At each end of a toy's battery circuit, one contact joins an AA cell to a lead. The same part should serve plus and minus.

- It stands against the end wall of the bay. The cell's axis is 7.4 mm from the bay's floor; the plus pip is 5.1 mm across.
- At the minus end a coil spring, 4.8 mm across, is soldered to it on that axis.
- Beside the plus contact are two ribs, 6.5 mm apart at their tips and 6.3 mm at the floor. It has to fit between them.
- The floor is 1.6 mm of ABS, with a slot of 3.4 x 0.7 mm at the wall. The lead is soldered on behind the floor; it is 26 AWG.
- It must stay put when cells are pushed in and pulled out, without screws or glue.
- Current is up to 2 A. Damp air and an occasional splash occur.
- 200,000 a year.

A flat strip with one tab covers contact, fixing and solder point, and stamping suits the quantity. It is 0.5 mm mild steel, nickel plated so that it solders well and resists damp.

The finger is 6 mm wide, which leaves at least 0.15 mm to each rib. It stands 12.6 mm high, so the pip or the spring, which lie roughly 5 to 10 mm above the floor, land fully on metal. The free corners are rounded to 1.5 mm.

A 3.2 mm tab passes through the slot and is bent over by 70° behind the floor. The finger's shoulders rest on one side of the floor and the bent tab hooks behind the other, so the part cannot pull out. The bend starts inside the slot, 1.2 mm from the shoulders, so that the tab bears on the slot's edge. A bend that started level with the floor's rear face would leave the tab 0.4 mm clear of that edge, and the part could rise by that much. The inner bend radius equals the sheet's thickness, which soft steel takes without cracking. The tab runs on for 2.6 mm and has a 1 mm hole, through which the lead is hooked before soldering. At the hole's outer edge the tab is 0.6 mm off the floor, so the lead's 0.5 mm conductor can turn back there round the tab's end.

CAD program (FreeCAD, mm):

```python
"""Cell terminal. y = 0 is the bay's floor, and the finger stands up from it toward -y; z = 0 is the end wall, and z runs into the bay."""

import FreeCAD as App
import Part
from FreeCAD import Vector

WALL = 1.6
CONTACT_T, CONTACT_W, CONTACT_H, EYELET = 0.5, 6, 12.6, 1
TAB_W, TAB_BEND, TAB_END, EYELET_BACK = 3.2, 70, 2.6, 1.55  # the tabs are bent over behind the bay's floor
BEND_AT = WALL - 0.4  # the bend starts inside the slot, so that the tab bears on the slot's edge

BEND_AXIS = Vector(0, BEND_AT, 2 * CONTACT_T)
TAB_TIP = App.Placement(BEND_AXIS, App.Rotation(Vector(1, 0, 0), TAB_BEND)) * App.Placement(Vector(0, 0, -2 * CONTACT_T), App.Rotation())  # where a tab runs straight again


def upright_edges(shape, y):
    """The plate's corner edges along z at this y."""
    return [e for e in shape.Edges if abs(e.CenterOfMass.z - CONTACT_T / 2) < 1e-6 and abs(e.CenterOfMass.y - y) < 1e-6]


def contact():
    """A finger stands on y = 0, with a tab through the bay's floor."""
    finger = Part.makeBox(CONTACT_W, CONTACT_H, CONTACT_T, Vector(-CONTACT_W / 2, -CONTACT_H, 0))
    finger = finger.makeFillet(1.5, upright_edges(finger, -CONTACT_H))
    finger = finger.makeFillet(0.3, upright_edges(finger, 0))

    x = TAB_W / 2
    tab = Part.makeBox(TAB_W, BEND_AT, CONTACT_T, Vector(-x, 0, 0))
    section = Part.Face(Part.makePolygon([
        Vector(-x, BEND_AT, 0),
        Vector(x, BEND_AT, 0),
        Vector(x, BEND_AT, CONTACT_T),
        Vector(-x, BEND_AT, CONTACT_T),
        Vector(-x, BEND_AT, 0),
    ]))
    bend = section.revolve(BEND_AXIS, Vector(1, 0, 0), TAB_BEND)

    end = Part.makeBox(TAB_W, TAB_END, CONTACT_T, Vector(-x, 0, 0))
    eyelet = Part.makeCylinder(EYELET / 2, CONTACT_T + 0.2, Vector(0, TAB_END - EYELET_BACK, -0.1))
    end = end.cut(eyelet).transformed(TAB_TIP.toMatrix())

    return finger.multiFuse([tab, bend, end]).removeSplitter()


result = contact()
Part.show(result)
```
